A waveguide is tuned once, with the power off, by sliding a metal block along inside its closed end. This part joins that block to a knob outside.

- Block: an M6 thread, 14 mm deep, in the middle of its flat back.
- End cap of the guide: aluminium, 20 mm thick, with a reamed 10 mm hole on the same axis. The part slides in it and is guided only there.
- Knob: an M6 thread, 12 mm deep, in a flat face 16 mm across.
- Travel: 50 mm. It must end with the block against the cap's inside one way and the knob against its outside the other way.
- After setting, an M5 screw in the cap presses on the part from the side.
- Load: push and pull by hand, taken as 100 N.
- One per machine, 30 a year.

The travel gives the length. Between block and knob the rod measures 70 mm: 20 mm for the cap and 50 mm to move. Block and knob are therefore the end stops, and no collar or pin is needed.

The body is 9.94 mm across, ground from stainless bar, and has 0.06 mm of play in the 10 mm hole. That slides by hand and still guides the rod over the cap's 20 mm. Stainless steel 304 is harder than the aluminium cap and needs no coating that the clamping screw could break.

Each end is turned down to an M6 stud, 12 mm long for the block and 10 mm for the knob. Both are 2 mm shorter than their threaded holes, so the shoulders seat before the studs reach the bottom. A relief 4.4 mm across and 2 mm long lets the thread run out short of the shoulder. It is the weakest section: 100 N on 15.2 mm² is 6.6 MPa.

CAD program (CadQuery, mm):

```python
"""Short rod."""

import cadquery as cq

SHORT_TRAVEL = 25
SHORT_CAP = 20
SHORT_ROD = 10
SHORT_PLAY = 0.06

SHORT_ROD_LONG = SHORT_CAP + 2 * SHORT_TRAVEL

d, long = SHORT_ROD - SHORT_PLAY, SHORT_ROD_LONG
stud = lambda out: [(4.4, 0), (4.4, 2), (6, 2.8), (6, out - 0.8), (4.4, out), (0, out)]  # M6 with its relief
profile = [*[(across, -z) for across, z in stud(12)[::-1]], (d, 0), (d, long), *[(across, long + z) for across, z in stud(10)]]

result = (
    cq.Workplane("XZ")
    .polyline([(across / 2, z) for across, z in profile])
    .close()
    .revolve(360, (0, 0, 0), (0, 1, 0))
)
```
